Design the neck of a six-string guitar, 1,500 a year. Its flat upper face lies in the plane of the body's top; measure from the nut's front edge on that face. A fingerboard, 45 mm wide at the nut and 54.7 at the body, is glued on. The body's flat end wall is 358.5 mm away and 80 mm deep. A 25 mm square stick from inside the body, centred 40.2 mm below the face, is glued 34 mm into the neck and takes 13 N·m. The strings pull 830 N and must press firmly into a 6 mm thick nut. Under the fingerboard goes a truss rod, 340 mm long and 6 x 9 mm, with a barrel 7 mm across at the head end, turned there by a 4 mm key. Six tuners, three a side, need 10 mm holes through 14 mm, of which 2 mm is veneer. A 2.2 mm screw from behind holds each one, 8.5 mm inward and 6.5 mm toward the nut from its hole. A cover over the key's opening takes three more such screws from the front: two 5.5 mm behind the nut, 8.5 mm either side of the middle, and one 34 mm behind it on the middle. The hand slides along the back all day.

Mahogany is light, stable and easy to carve, so the neck is routed from one blank with the grain along it, then sanded and lacquered. The heel is 76 mm deep to back the body's end wall. The head leans back 13°, which presses the strings into the nut, and drops only 50 mm, so it fits in the same blank without a joint. The price is short grain behind the nut.

The head is 12 mm thick under its veneer, with the tuner holes 42.5 mm apart. The grip is 16 to 18 mm deep. The rod's channel is 6.1 x 9 mm, and the pocket for its barrel leaves about 6 mm of wood beneath. Beyond the nut the channel widens to 12 mm so that the key can swing.

The socket is 25.1 mm square and 34.5 mm deep, bored and chiselled. Even without glue it bears only 13,000 × 6 / (25 × 34²) = 2.7 MPa. Its thinnest wall, from the lower corners of its inner end to the curve of the heel, is about 5 mm.

The model, in CadQuery:

```python
"""Neck."""

from math import cos, radians, sin, tan
import cadquery as cq

NECK_END = 293
SHELF_Z = -25
WELL_T = 1.2
SADDLE_T = 3
SCALE = 648
SETBACK = 2
NUT_Y = SCALE + SETBACK + SADDLE_T / 2
BOARD_L = 443
NUT_W = 45
END_W = 57
NUT_T = 6
HEEL_Y, HEEL_H = NECK_END - NUT_Y, 76
CARVE = [(HEEL_Y - 4, 28, 100), (-343, 27.8, 94), (-329, 27.6, 83), (-321, 27.4, 68), (-315, 27.3, 53), (-307, 27.2, 39), (-295, 27, 28.5), (-281, 26.8, 22.5),
         (-262, 26.5, 19.5), (-234, 26.2, 18.3), (-195, 25.6, 17.8), (-145, 24.9, 17.2), (-100, 24.3, 16.7), (-64, 23.8, 16.3), (-38, 23.4, 16),
         (-18, 23.2, 16), (-3, 23.4, 16.3), (9, 26, 17.1), (19, 32, 17.5), (28, 40, 17.6), (37, 49, 20), (46, 58, 27)]  # y, half width, depth
HEAD_ANGLE = 13
HEAD_T = 12
HEAD_BLEND = 31
HEAD_HALF = [(NUT_W / 2, 0), (24, 14, 40), (30.5, 33, 4), (35, 157, 2), (22, 162, 60), (8, 163.5, 12)]  # y along the head
HEAD_PEAK = (0, 167, 8)
POSTS = [(18 + 1.5 * i, 43 + 42.5 * i) for i in range(3)]
COVER_SCREWS = [(-8.5, 5.5), (8.5, 5.5), (0, 34)]
ROD_L, ROD_W, ROD_H, ROD_Y, BARREL_L, BARREL_D = 340, 6, 9, 4, 14, 7  # standard 6 x 9 two-way truss rod
KEY_ROOM, KEY_SWING = 32, (13, 12, 6.5)  # under the cover the channel runs on and widens (from y, width, depth), so a plain key swings 60 degrees
STICK = 25
MORTISE_L = 34.5
GLUE_GAP = 0.1
SHIM_T = 1.5
STICK_Z = SHELF_Z - WELL_T - SHIM_T - STICK / 2
TUNER_HOLE = 10
TUNER_SCREW = (-8.5, 6.5)
TUNER_LUG = 2.5
PILOT = {2.2: 1.6, 2.9: 2.1, 3: 2.1, 3.5: 2.5}  # for screws that cut their own thread
TUNER_PILOT = 8
COVER_PILOT = 7


def board_width(y):
    return NUT_W - (END_W - NUT_W) * y / BOARD_L


HEAD = cq.Plane(origin=(0, NUT_T, 0), xDir=(1, 0, 0),
                normal=(0, sin(radians(HEAD_ANGLE)), cos(radians(HEAD_ANGLE))))  # the head's face, under the veneer


def both_sides(half, *middle):
    return [*half, *middle, *[(-x, *rest) for x, *rest in reversed(half)]]


def outline(corners):
    """Closed line through the corners (x, y, optional radius), the first of them sharp."""
    points = [cq.Vector(*c[:2]) for c in corners]
    line = cq.Workplane("XY").moveTo(points[0].x, points[0].y)
    for i in range(1, len(corners)):
        corner = points[i]
        if len(corners[i]) < 3:
            line = line.lineTo(corner.x, corner.y)
            continue
        radius = corners[i][2]
        back = (points[i - 1] - corner).normalized()
        ahead = (points[(i + 1) % len(points)] - corner).normalized()
        inward = (back + ahead).normalized()
        half_angle = back.getAngle(ahead) / 2
        reach = radius / tan(half_angle)
        start, stop = corner + back * reach, corner + ahead * reach
        middle = corner + inward * (radius / sin(half_angle) - radius)
        line = line.lineTo(start.x, start.y).threePointArc((middle.x, middle.y), (stop.x, stop.y))
    return line.close()


def neck_plan():
    head = [(x, NUT_T + y * cos(radians(HEAD_ANGLE)), *radius) for x, y, *radius in [*HEAD_HALF, HEAD_PEAK]]
    return outline(both_sides([(board_width(HEEL_Y) / 2, HEEL_Y), (NUT_W / 2, 0), *head[:-1]], head[-1]))


def head_face(y, below=0):
    """Height of the head's face, or of a plane that far below it."""
    return -(y - NUT_T) * tan(radians(HEAD_ANGLE)) - below / cos(radians(HEAD_ANGLE))


def neck_carve():
    sections = []
    for y, wide, deep in CARVE:
        arc = cq.Edge.makeEllipse(wide, deep, cq.Vector(0, y, 0), cq.Vector(0, -1, 0), cq.Vector(1, 0, 0), 175, 365)
        sections.append(cq.Wire.assembleEdges([arc, cq.Edge.makeLine(arc.endPoint(), arc.startPoint())]))
    return cq.Workplane(obj=cq.Solid.makeLoft(sections))


def channels():
    """Truss rod channel, the room that traps its barrel, and that for the key: (from y, to y, width, depth)."""
    return [(ROD_Y - ROD_L - 2.6, KEY_ROOM, ROD_W + 0.1, ROD_H), (ROD_Y - BARREL_L - 4, ROD_Y + 2.2, BARREL_D + 1, ROD_H + 1),
            (KEY_SWING[0], KEY_ROOM + 1, *KEY_SWING[1:])]


def tuner_screws():
    return [(side * (x + TUNER_SCREW[0]), y - TUNER_SCREW[1]) for side in (-1, 1) for x, y in POSTS]


end, carved = NUT_T + HEAD_PEAK[1], CARVE[-1][0]
waste = (
    cq.Workplane("XY")
    .box(90, carved - HEEL_Y + 1, HEEL_H + 2, centered=(True, False, False))
    .translate((0, HEEL_Y - 2, 0.5 - (HEEL_H + 2)))
    .cut(neck_carve())
)

neck = neck_plan().extrude(-HEEL_H)
above_head = (
    cq.Workplane("YZ")
    .polyline([(NUT_T, 0), (end, head_face(end)), (end, 0)]).close()
    .extrude(50, both=True)
)
below_head = (
    cq.Workplane("YZ")
    .polyline([(HEAD_BLEND, head_face(HEAD_BLEND, HEAD_T)), (HEAD_BLEND, -HEEL_H), (end, -HEEL_H), (end, head_face(end, HEAD_T))]).close()
    .extrude(50, both=True)
)
neck = neck.cut(above_head).cut(below_head).cut(waste)

for start, stop, width, depth in channels():
    neck = neck.cut(
        cq.Workplane("XY", origin=(0, (start + stop) / 2, 0)).slot2D(stop - start, width, 90).extrude(-depth)
    )

mortise = (
    cq.Workplane("XZ", origin=(0, HEEL_Y, STICK_Z))
    .rect(STICK + GLUE_GAP, STICK + GLUE_GAP)
    .extrude(-MORTISE_L)
)
drill_point = cq.Workplane(obj=cq.Solid.makeCone(
    STICK / 2, 0, 0.3 * STICK, cq.Vector(0, HEEL_Y + MORTISE_L, STICK_Z), cq.Vector(0, 1, 0)
))  # the drill's point takes spare glue
neck = neck.cut(mortise).cut(drill_point)

tuner_holes = (
    cq.Workplane(HEAD)
    .pushPoints([(side * x, y) for side in (-1, 1) for x, y in POSTS])
    .circle(TUNER_HOLE / 2)
    .extrude(HEAD_T + 1, both=True)
)
tuner_pilots = (
    cq.Workplane(HEAD)
    .workplane(offset=-HEAD_T - TUNER_LUG)
    .pushPoints(tuner_screws())
    .circle(PILOT[2.2] / 2)
    .extrude(TUNER_LUG + TUNER_PILOT)
)
cover_pilots = (
    cq.Workplane(HEAD)
    .pushPoints(COVER_SCREWS)
    .circle(PILOT[2.2] / 2)
    .extrude(COVER_PILOT, both=True)
)
neck = neck.cut(tuner_holes).cut(tuner_pilots).cut(cover_pilots)

result = neck
```
